- Holds the mains cord of a small appliance, so that a pull or twist never reaches the terminals.
- Datum: midway between two screw bosses, z 0 on their tops, x along the cord towards the outside.
- Bosses: 6.5 mm across at y ±7; holes 10.6 deep for 2.9 × 13 screws.
- Cord: 5 mm, soft PVC, centre at z −4.75. A fixed saddle under it at x 0 has its top at z −7.25.
- Rubber grommet: sits in a wall notch open at the top, from x 6 to 8. Its rims, 9.5 mm across, run from x 4.5 to 9.5 and come up to z 0. It must not climb out.
- Pull 30 N, twist 0.1 N m, the standard's test for appliances up to 1 kg.
- Close to live leads, inside a closed base.
- 200,000 a year.

The cord has to be pinched, and the grommet shut in, by one piece under two screws. Being next to live leads, it is moulded in PA6 V0, which is tough and flame retardant.

The body is a flat bar, 3 mm thick and 7.5 mm wide, with two 3.2 mm holes. At that thickness the 13 mm screws reach 10 mm into the bosses and do not bottom.

Under its middle a rib reaches down to z −3.45, opposite the saddle. That leaves 3.8 mm for the 5 mm cord, a squeeze of 1.2 mm. The rib is 6 mm long, so it covers the cord's full width, and its tip is 1.2 mm wide to bite into the sheath. The hold has still to be tested at 30 N.

A tongue 11.4 mm wide runs out to x 11. It covers the notch and both rims of the grommet.

CAD program (CadQuery, mm):

```python
"""Cord clamp."""

from math import radians, tan
import cadquery as cq

DRAFT = 0.6
CLEAR_D = 3.2
BOSS_D = 6.5
CORD_D = 5
CORD_SQUEEZE = 1.2
GROMMET_X = 14
GROMMET_RIM = 9.5
HOOD_W = 10.4
CLAMP_X, CLAMP_SPAN, CLAMP_T, Z_CLAMP = 6, 14, 3, 14
Z_CORD = Z_CLAMP - GROMMET_RIM / 2


def lean(height, angle=DRAFT):
    return abs(height) * tan(radians(angle))


def rib(length, width, root, tip, draft=DRAFT):
    """A drafted rib or core blade along z, length by width at its tip."""
    more = 2 * lean(tip - root, draft)
    return (
        cq.Workplane("XY", origin=(0, 0, root))
        .rect(length + more, width + more)
        .workplane(offset=tip - root)
        .rect(length, width)
        .loft(ruled=True)
    )


clamp = (
    cq.Workplane("XY")
    .slot2D(CLAMP_SPAN + BOSS_D + 1, BOSS_D + 1, 90)
    .extrude(CLAMP_T)
    .union(  # a lid that shuts the grommet in its notch
        cq.Workplane("XY")
        .box(GROMMET_X - CLAMP_X + 3, HOOD_W + 1, CLAMP_T, centered=(False, True, False))
    )
    .cut(
        cq.Workplane("XY")
        .pushPoints([(0, -CLAMP_SPAN / 2), (0, CLAMP_SPAN / 2)])
        .circle(CLEAR_D / 2)
        .extrude(CLAMP_T)
    )
    .union(rib(1.2, CLAMP_SPAN - BOSS_D - 1.5, 0, Z_CORD + CORD_D / 2 - CORD_SQUEEZE - Z_CLAMP, 8))
)

result = clamp
```
